A servo motor's terminal box needs a lid that a dealer's fitter can remove and refit without spoiling the seal. Take the centre of the screw pattern as datum.

The box has four M4 threads at 95 × 102 mm. Its rim measures 108 × 123 mm with 4 mm corners. It reaches 54 mm to left and right, 58 mm to the front and 65 mm to the back. Between rim and lid lies a soft sponge gasket, 2 mm thick, which seals well at 1.3 mm and is ruined if crushed flat.

Coolant splashes the box, and IP65 applies. There is 25 mm of height above the gasket. The terminals stay well below the rim. We build 3,000 motors a year, one lid each, and want as little work on it after forming as possible.

Die casting in A380 gives the lid to size, so only tumbling and paint follow, with the ends of the four screw pads masked. The screw holes are cored with a slight taper, from 4.5 mm, and need no drill.

The fitter cannot be relied on to judge the gasket's squeeze, so the lid does it. A 1.3 mm high pad round each hole lands on the rim and stops the screw there. The pads also earth the lid, which the gasket would otherwise insulate from the box, over terminals at 200 V. So their ends, and the spots on the rim where they land, must stay free of paint.

The edge is a 3 mm plate that follows the rim. Inside it a crown rises to 7 mm and is hollowed to leave 2.5 mm on top, which stiffens the lid without a thick plate. The crown is scalloped at the corners to clear the screw heads. A raised panel 1 mm high brings the total above the underside to 8 mm.

The model, in build123d:

```python
"""Lid."""

import math
from build123d import *

CLEAR = {2.5: 2.7, 3: 3.4, 4: 4.5, 5: 5.5, 6: 6.6, 8: 9}  # clearance holes
DRAFT = 1
FOAM_GAP = 1.3
BOX_L = 108
BOX_NEAR = -58
BOX_FAR = 65
RIM_R = 4
LID_STOP_D = 6.8
LID_SCREWS = (95, 102)
LID_T, LID_TOP, LID_INSET, LID_SCALLOP_R, LID_SLOPE, LID_WALL = 3, 7, 2, 15, 15, 2.5
LID_PLATE = (58, 52, 1)


def grid_of(length, width):
    return [(a * length / 2, b * width / 2) for a, b in ((1, 1), (-1, 1), (-1, -1), (1, -1))]


def slope(height, angle=DRAFT):
    return height * math.tan(math.radians(angle))


def edges_at(shape, z):
    return shape.edges().filter_by(lambda e: all(abs(e.position_at(t).Z - z) < 1e-4 for t in (0, 0.5, 1)))


LID_HOLES = grid_of(*LID_SCREWS)
BOX_Y = (BOX_NEAR + BOX_FAR) / 2


def rim_outline(z=0.0):
    with BuildSketch(Plane.XY.offset(z)) as outline:
        with Locations((0, BOX_Y)):
            RectangleRounded(BOX_L, BOX_FAR - BOX_NEAR, RIM_R)
    return outline.sketch


def stop_pad(d):
    """Stands under a face by the gasket's fitted thickness."""
    with BuildPart() as pad:
        Cone(d / 2 - slope(FOAM_GAP, 3), d / 2, FOAM_GAP, align=(Align.CENTER, Align.CENTER, Align.MAX))
    return pad.part


def crown_outline(inset, z):
    """The lid's raised crown, scalloped round the screws."""
    with BuildSketch(Plane.XY.offset(z)) as outline:
        Rectangle(BOX_L - 2 * inset, -2 * (BOX_NEAR + inset))
        with GridLocations(BOX_L - 2 * LID_INSET, -2 * (BOX_NEAR + LID_INSET), 2, 2):
            Circle(LID_SCALLOP_R + inset - LID_INSET, mode=Mode.SUBTRACT)
        fillet(outline.vertices(), 4)
    return outline.sketch


with BuildPart() as lid:
    extrude(rim_outline(), LID_T, dir=(0, 0, 1), taper=3)
    fillet(edges_at(lid, LID_T), 1)
    extrude(crown_outline(LID_INSET, LID_T), LID_TOP - LID_T, dir=(0, 0, 1), taper=LID_SLOPE)
    fillet(edges_at(lid, LID_TOP), 1.2)
    with BuildSketch(Plane.XY.offset(LID_TOP)):
        RectangleRounded(*LID_PLATE[:2], 3)
    extrude(amount=LID_PLATE[2], taper=30)  # raised panel
    extrude(crown_outline(LID_INSET + LID_WALL + 0.5, 0), LID_TOP - LID_WALL, dir=(0, 0, 1), taper=8, mode=Mode.SUBTRACT)
    fillet(edges_at(lid, LID_TOP - LID_WALL), 1)
    with Locations(*LID_HOLES):
        add(stop_pad(LID_STOP_D))
        Cone(CLEAR[4] / 2, CLEAR[4] / 2 + slope(LID_T, 3), LID_T, align=(Align.CENTER, Align.CENTER, Align.MIN), mode=Mode.SUBTRACT)
        Cone(CLEAR[4] / 2 + slope(FOAM_GAP, 3), CLEAR[4] / 2, FOAM_GAP, align=(Align.CENTER, Align.CENTER, Align.MAX), mode=Mode.SUBTRACT)

result = lid.part
```
